An 80 mm chuck grips work with four of these, each moved by its own screw. They must also go in turned end for end, for larger work.

Depths are from the chuck's face, radii from its axis:
- Guide: a slot 11 mm wide and 9 mm deep, narrowed to 8 mm by ribs between 3 and 6 mm depth. The ribs must stop the jaw lifting.
- Below it, a 6 mm wide channel leads to the screw, whose axis is 15 mm deep.
- Screw: 12 mm, with a neck 6.5 mm in diameter and 6 mm long that carries the jaw along. The neck has 0.5 mm fillets at its ends. The neck's middle comes no nearer than 14 mm to the axis.
- Push: 2 kN in use, 3.3 kN at most.
- Work: 5 to 60 mm across.
- Swarf; the edges must not dent.
- 6,000 a year.

Dents and the push on a small driving tooth call for hard steel: 42CrMo4, milled, hardened to about 50 HRC and ground on the guides.

The body is 10.94 mm wide, for 0.06 mm of play in the slot. Its waist of 7.6 mm passes the ribs.

A tooth, 5.8 x 5.4 mm, drops into the screw's 6 mm neck. At 3.3 kN its root sees 3,300 / 31 = 106 MPa in shear; a 0.5 mm fillet eases the corner. The tooth's lower edges lie 3.5 mm above the screw's axis, where the neck's fillets rise to 3.75 mm. Left sharp, the two that run across the jaw would press on the fillets before the tooth bears on the neck's shoulders. They have a 0.4 mm chamfer, so the tooth's flat faces start at 3.9 mm. A chamfer of 0.3 mm would clear the fillets by only 0.05 mm, and the jaw can drop 0.06 mm in its guide. The tooth sits 13 mm from the tip, so the jaws can close until their 2.9 mm wide tips meet, on 3 mm work.

Both ends are bevelled 4 mm, which lets four jaws meet whichever way round they are. Three steps, 9 mm apart, have hollow risers of 30 mm radius that suit 60 mm work when the jaw is reversed. A shallow relief at each riser's foot lets work sit flat.

The part in CadQuery (millimetres):

```python
"""Jaw: x runs outward from its tip, z up from the chuck's face."""

import cadquery as cq

WAY_W = 11
RIB_GAP = 8
RIB_TOP = -3
RIB_BOTTOM = -6
WAY_FLOOR = -9
JAW_L, JAW_STEP, JAW_TOPS, JAW_BEVEL, RISER_R, RELIEF_W, RELIEF = 28, 9, (12.5, 7, 1.5), 4, 30, 2, 0.6
JAW_W, JAW_WAIST, JAW_SLACK = WAY_W - 0.06, RIB_GAP - 0.4, 0.06
TOOTH_X, TOOTH_L, TOOTH_W, TOOTH_Z, TOOTH_ROOT, TOOTH_BEVEL = 13, 5.8, 5.4, -11.5, 0.5, 0.4
JAW_FOOT = WAY_FLOOR + 0.1
JAW_PLAN = [(0, JAW_BEVEL - JAW_W / 2), (JAW_BEVEL, -JAW_W / 2), (JAW_L - JAW_BEVEL, -JAW_W / 2), (JAW_L, JAW_BEVEL - JAW_W / 2)]

jaw = (
    cq.Workplane("XY", origin=(0, 0, JAW_FOOT))
    .polyline(JAW_PLAN + [(x, -y) for x, y in JAW_PLAN[::-1]])
    .close()
    .extrude(JAW_TOPS[0] - JAW_FOOT)
)

for k, top in enumerate(JAW_TOPS[1:], 1):  # hollow risers, with a relief at the root
    riser = cq.Workplane("XY", origin=(k * JAW_STEP + RISER_R, 0, top))
    jaw = jaw.cut(riser.circle(RISER_R).extrude(JAW_L))
    jaw = jaw.cut(riser.circle(RISER_R).circle(RISER_R - RELIEF_W).extrude(-RELIEF))

waist = (
    cq.Workplane("XY", origin=(JAW_L / 2, 0, (RIB_TOP + RIB_BOTTOM) / 2))
    .pushPoints([(0, side * (JAW_WAIST + JAW_W) / 2) for side in (1, -1)])
    .box(JAW_L, JAW_W, RIB_TOP - RIB_BOTTOM + 2 * JAW_SLACK)
)
tooth = cq.Workplane("XY", origin=(TOOTH_X, 0, TOOTH_Z)).rect(TOOTH_L, TOOTH_W).extrude(JAW_FOOT - TOOTH_Z)
tooth = tooth.faces("<Z").edges("|Y").chamfer(TOOTH_BEVEL)  # clears the fillets of the screw's neck

tooth_root = cq.selectors.BoxSelector(
    (TOOTH_X - TOOTH_L / 2 - TOOTH_ROOT, -TOOTH_W / 2 - TOOTH_ROOT, JAW_FOOT - 0.01),
    (TOOTH_X + TOOTH_L / 2 + TOOTH_ROOT, TOOTH_W / 2 + TOOTH_ROOT, JAW_FOOT + 0.01),
)
result = jaw.cut(waist).union(tooth).edges(tooth_root).fillet(TOOTH_ROOT)
```
